When a 650 kg carrier is driven against a wall, its plastic nose and lamps must stay untouched. This part meets the wall first.

Datum: ground, midway between the axles; y negative forwards, z up, mm.

- Two upright steel arms at x ±257.7 carry it. They are 9.5 thick and 75 high, centred at z 317.5, and their front edges lean forward 20.6° with height, for a 25.4 tube whose axis passes y -711 at z 316.
- A straight tie of the same tube diameter joins the two sides at z 316.
- The nose's foremost edge: y -747, z 500. Its face lies 18 behind the tube.
- Lamps shine out from z 500 upward.
- Load: a steady push of 2.1 kN, spread along the wall contact. Short peaks of 4.2 kN and harder hits may bend it.
- Stones, mud, weather. 300 a year.

One bent tube gives a smooth front without joints where it is struck. I use S235, 25.4 x 1.5, with two bends of 50.8 radius; that is two diameters, which keeps the thin wall from buckling.

The hoop lies in the arms' leaning plane. Its top runs 167 above the tie, which brings its front face to y -782, 35 ahead of the nose. The tube's upper side is at z 485, so it stays under the lamps' beam. The legs run 160 below the tie.

A push on the top bends both legs where the arms end, 117 lower: 1,050 N x 117 mm / 636 mm³ = 193 MPa, against 235. That is a small margin. A post against the middle of the top is worse: as a simple beam the tube yields at about 1.2 kN.

The model, in FreeCAD:

```python
"""Bumper hoop, drawn flat. The origin is the middle of the tie's axis, at y -711, z 316 on the carrier.
X runs across, Y up along the arms' lean, and Z out of the hoop's front."""

import math

import FreeCAD as App
import Part
from FreeCAD import Vector

SHEET = 2.28
THICK = 9.53
TUBE_D, TUBE_WALL = 25.4, 1.5
SKIN = 3
WALL_X = 290
HULL_X = WALL_X - SKIN
INNER_X = HULL_X - SHEET
BUMPER_UP = 167
BUMPER_DOWN = 160
BUMPER_R = 50.8
BUMPER_BLOCK = (22.225, 38.1, 75)
BUMPER_X = INNER_X - BUMPER_BLOCK[0] - THICK / 2

start = Vector(BUMPER_X, -BUMPER_DOWN, 0)
end = Vector(-BUMPER_X, -BUMPER_DOWN, 0)

# Bend centres are at (+-bend_x, bend_y)
bend_x = BUMPER_X - BUMPER_R
bend_y = BUMPER_UP - BUMPER_R
mid = BUMPER_R * math.sqrt(0.5)

right_low = Vector(BUMPER_X, bend_y, 0)
right_mid = Vector(bend_x + mid, bend_y + mid, 0)
right_top = Vector(bend_x, BUMPER_UP, 0)
left_top = Vector(-bend_x, BUMPER_UP, 0)
left_mid = Vector(-bend_x - mid, bend_y + mid, 0)
left_low = Vector(-BUMPER_X, bend_y, 0)

path = Part.Wire([
    Part.LineSegment(start, right_low).toShape(),
    Part.Arc(right_low, right_mid, right_top).toShape(),
    Part.LineSegment(right_top, left_top).toShape(),
    Part.Arc(left_top, left_mid, left_low).toShape(),
    Part.LineSegment(left_low, end).toShape(),
])


def sweep_round(radius):
    section = Part.Wire([Part.makeCircle(radius, start, Vector(0, 1, 0))])
    return path.makePipeShell([section], True, False)


tube = sweep_round(TUBE_D / 2).cut(sweep_round(TUBE_D / 2 - TUBE_WALL))

result = tube
Part.show(result)
```
